- Feeds a thin film of oil from a reservoir onto a spinning cone, which carries it to a pump's main bearing.
- Measured from the ledge that closes the reservoir on the bearing side:
  - reservoir cup 35 mm across, on the shaft's axis
  - this part lies between the ledge and a stack of oil-soaked felt rings that starts 3 mm from it
  - cone 10.6 mm across at the ledge, 10.0 mm across 3 mm away from it
  - eight porous rods, 2.5 mm across, on a 32 mm circle, stand 0.8 mm out of the ledge and bring used oil back into this part
- The cone turns at 60,000 rpm. Contact has to be light, and must not push the shaft to one side.
- Surroundings: oil, about 1 mbar, bake-out at 80 °C.
- Replaced at service, at most every three years, by hand.
- 600 a year for new pumps.

The cone's surface passes at π × 0.0103 × 1000 = 32 m/s, so as little felt as possible should rub on it. A ring with an 18 mm bore stays 3.7 mm clear, and only two tabs reach inward.

- Each tab is 4 mm wide. Together they touch at most about 8 of the cone's 32 mm circumference.
- Their tips stand 9.5 mm apart, so the cone presses each back by 0.25 mm at its thin end and 0.55 mm at the ledge. The tabs face each other, and their side forces cancel.
- The ring is 35 mm outside, to fill the cup, and 3 mm thick, to fill the space between ledge and soaked felts. Its full face draws oil from them.
- The returning rods land between 29.5 and 34.5 mm across, wholly on the ring.

Felt soaks, wicks and yields in one piece. The outline is flat, so a steel-rule die cuts ring and tabs in one stroke, and the part works either side up.

CAD program (CadQuery, mm):

```python
"""Wiper felt."""

import cadquery as cq

FELT_D = 35
FELT_BORE = 18
FELT_T = 3
TAB_W = 4
TAB_GAP = 9.5


def make_oil_felt():
    return cq.Workplane("XY").circle(FELT_D / 2).circle(FELT_BORE / 2).extrude(FELT_T)


# tabs that wipe the cone nut
tabs = (
    cq.Workplane("XY")
    .polarArray(TAB_GAP / 2, 0, 360, 2)
    .box(FELT_BORE / 2, TAB_W, FELT_T, centered=(False, True, False))
)

result = make_oil_felt().union(tabs)
```
